- Closes the outer end of a lever slot in a gripper, and comes off when the inside is rinsed.
- Datum: an M4 thread, 8.5 deep, in the flat seat.
- The seat is 16.5 wide with a round lower end about the thread, and runs up to a steel channel at height 21.
- The slot's mouth is 9.2 wide and starts at height 3.
- Behind the seat a lever swings to within 0.4 of it.
- In front, the cylinder's surface is 3 from the seat on the middle line; switch holders may stand beyond that.
- No load except splashes and chips.
- 1,500 a year, as cheap as possible.

A flat plate with one hole is the cheapest answer, laser-cut from 5052 sheet, which stands coolant well once anodised. Hole and countersink are made in a jig.

It is 16 mm wide, so it drops into the seat with 0.25 mm each side, and the seat's walls stop it turning on its single screw. The lower end is a half circle about the screw, like the seat. The plate runs up to 20.5 mm, 0.5 mm short of the channel; it keeps chips out but is no seal.

At 3 mm thick it comes level with the cylinder on the middle line. A countersunk M4 x 10 screw keeps the front flush. Its countersink takes about 2 mm of the plate and leaves 1 mm under the head, and the screw reaches 7 mm into its thread. The back is plain, because the lever passes so close.

The model, in build123d:

```python
"""Cover, lying on its back: the origin is on the screw's axis at the seat, +Y is up in the gripper and +Z points outward.

GUIDE_Z, COVER_SCREW_Z and COVER_TOP_Z are heights above the gripper's base; the thread lies at 35.
"""

from build123d import *

GUIDE_Z = 56
COVER_W = 16
COVER_T = 3
COVER_SCREW_Z = 35
COVER_TOP_Z = GUIDE_Z - 0.5
CLEAR = {3: 3.4, 4: 4.5, 5: 5.5, 6: 6.6}
SUNK_RIM = 0.2  # DIN 7991: head 2 d across, with a plain rim
FROM_Y = (Align.CENTER, Align.MIN)


def turned(outline):
    """A solid of revolution about z from (radius, z) points."""
    with BuildPart() as body:
        with BuildSketch(Plane.XZ):
            with BuildLine():
                Polyline(*outline, close=True)
            make_face()
        revolve(axis=Axis.Z)
    return body.part


def countersunk(d, sunk, depth):
    """Seat and clearance hole for a DIN 7991 screw."""
    top, r = d + SUNK_RIM + sunk, CLEAR[d] / 2
    return turned([(0, 0), (top, 0), (r, r - top), (r, -depth), (0, -depth)])


def cover_outline():
    with BuildSketch() as outline:
        Circle(COVER_W / 2)
        Rectangle(COVER_W, COVER_TOP_Z - COVER_SCREW_Z, align=FROM_Y)
    return outline.sketch


with BuildPart() as cover:
    extrude(cover_outline(), amount=COVER_T)
    with Locations((0, 0, COVER_T)):
        add(countersunk(4, 0, COVER_T), mode=Mode.SUBTRACT)

result = cover.part
```
